This rod passes a lead nut's force to the camera arm of a sewer crawler. Datum: axis of the arm's pin, z along the rod toward the arm; mm.

- Arm lug: 8 thick, eye radius 8, pin 8 across; it swings by 69° in the rod's end, and must keep the rod from turning.
- Lead nut: spigot 14.96 across and 13.5 long; its head's face, 19.5 across, meets the rod at z −109.
- Lead screw: 12 across; with the rod right in, its tip reaches z −14.
- Tube: O-ring and wiper for an 18 mm rod. With the rod right in, the tube ends at z −11 and the wiper's lip 0.9 nearer the pin.
- Stroke 88; force 1.05 kN rated, 1.5 kN peak.
- No water may pass through the rod into the tube. Sewage and grit outside.
- 40 a year.

An 18 mm rod has to slide through seals in dirty water, so I turn it from phosphor bronze bar: it does not rust and needs no plating. It is softer than chromed steel, and the wiper must keep grit off it.

The rod is 117 mm long. A 15 mm socket, 14 mm deep, holds the nut's spigot in epoxy; at peak force the bond carries 1500 / (π × 15 × 13.5) = 2.4 MPa. Round the socket the wall carries 1500 / 78 = 19 MPa.

A 13 mm bore swallows the screw and ends blind; its cone clears the screw's tip by about 1 mm.

The fork's slot is 9.6 mm wide, 0.8 mm more than the lug on each side. The pin, which fits closely in both cheeks and in the lug, stops the rod from turning; the slot alone would let it turn by about 6° each way. It is 10 mm deep below the pin: the eye needs 8, and beyond 10.1 the slot would run into the wiper. Between the slot and the point of the bore 1.1 mm of metal remain, the thinnest spot, which keeps the water out.

CAD program (CadQuery, mm):

```python
"""Push rod."""

import math
import cadquery as cq

DRILL_POINT = 140

ROD_PIN_D = 8
FORK_HALF = 4.8
ROD_D = 18
SCREW_D = 12
ROD_L = 115
NUT_HEAD = 6
NUT_D = 15
NUT_L = 20
FORK = 10

r = ROD_D / 2

# z from the rod's pin
rod = (
    cq.Workplane("XZ")
    .polyline([
        (NUT_D / 2 + 0.3, NUT_HEAD - ROD_L),
        (r - 0.3, NUT_HEAD - ROD_L),
        (r, NUT_HEAD - ROD_L + 0.3),
        (r, 6),
        (r - 2, 8),
        (0, 8),
        (0, NUT_L - ROD_L),
        (NUT_D / 2, NUT_L - ROD_L),
        (NUT_D / 2, NUT_HEAD - ROD_L + 0.3),
    ])
    .close()
    .revolve(360, (0, 0, 0), (0, 1, 0))
)

# Blind bore with a drill point
bore_r = (SCREW_D + 1) / 2
bore_end = -FORK - 3.5
bore = (
    cq.Workplane("XZ")
    .polyline([
        (0, NUT_L - ROD_L),
        (bore_r, NUT_L - ROD_L),
        (bore_r, bore_end),
        (0, bore_end + bore_r / math.tan(math.radians(DRILL_POINT / 2))),
    ])
    .close()
    .revolve(360, (0, 0, 0), (0, 1, 0))
)

# Fork slot
slot = (
    cq.Workplane("XY", origin=(0, 0, -FORK))
    .box(2 * ROD_D, 2 * FORK_HALF, FORK + 14, centered=(True, True, False))
    .edges("|X")
    .fillet(3.2)
)

# Pin hole across the fork
pin_hole = cq.Workplane("XZ").circle(ROD_PIN_D / 2).extrude(ROD_D, both=True)

result = rod.cut(bore).cut(slot).cut(pin_hole)
```
